Under each toe of a 360 g toy robot a free-running piece carries part of the weight, up to 3 N, while a driven wheel in the heel pushes the foot at 0.16 m/s over tables and floors. It turns on a fixed 2 mm steel pin whose axis lies 6 mm above the floor, between two bosses 12.5 mm apart, and when the robot turns on the spot it is dragged sideways. The yearly need is 400,000, two for each robot.

The pin's height fixes the diameter at 12 mm. The piece turns at about 4 revolutions a second under a few newtons, so it can run straight on the pin; what matters more is that it slides easily when it is dragged sideways. Acetal does both, where a rubber tread would grip and hold the turn back.

The width is 12 mm, which leaves 0.25 mm to the boss at each end. The bore is 2.2 mm, 0.2 mm over the pin.

A solid plug of that size would sink and cool slowly, so it is moulded as a spool: a hub with a 1.2 mm wall, a web 1.4 mm thick in the middle, and a rim of about 1.3 mm. The mould parts at the middle of the tread, which slopes down 0.06 mm toward each side as draft. The rim's edges are bevelled.

The model, in FreeCAD:

```python
"""Roller."""

import FreeCAD as App
import Part
from FreeCAD import Vector

CORNER_R = 0.7
SHAFT_D = 2
ROLLER_D = 12
ROLLER_W = 12

rim = ROLLER_D / 2
bore = SHAFT_D / 2 + 0.1
low = -ROLLER_W / 2
high = ROLLER_W / 2

mid, lean, hub = (low + high) / 2, 0.06, bore + 1.2
tread = [(rim - 0.4, low), (rim - lean, low + 0.3), (rim, mid), (rim - lean, high - 0.3)]
profile = [
    (bore + 0.3, low),
    (hub, low),
    (hub + lean, mid - 0.7),
    (rim - 1.3 - lean, mid - 0.7),
    (rim - 1.3, low),
    *tread,
    (rim - 0.4, high),
    (rim - 1.3, high),
    (rim - 1.3 - lean, mid + 0.7),
    (hub + lean, mid + 0.7),
    (hub, high),
    (bore + 0.3, high),
    (bore, high - 0.3),
    (bore, low + 0.3),
]
points = [Vector(r, 0, z) for r, z in profile]
face = Part.Face(Part.makePolygon(points + points[:1]))
wheel = face.revolve(Vector(0, 0, 0), Vector(0, 0, 1), 360)

# Round the web into the hub and the rim, on both sides
corners = [e for e in wheel.Edges if abs(abs(e.CenterOfMass.z - mid) - 0.7) < 1e-4]
wheel = wheel.makeFillet(CORNER_R, corners)

result = wheel
Part.show(result)
```
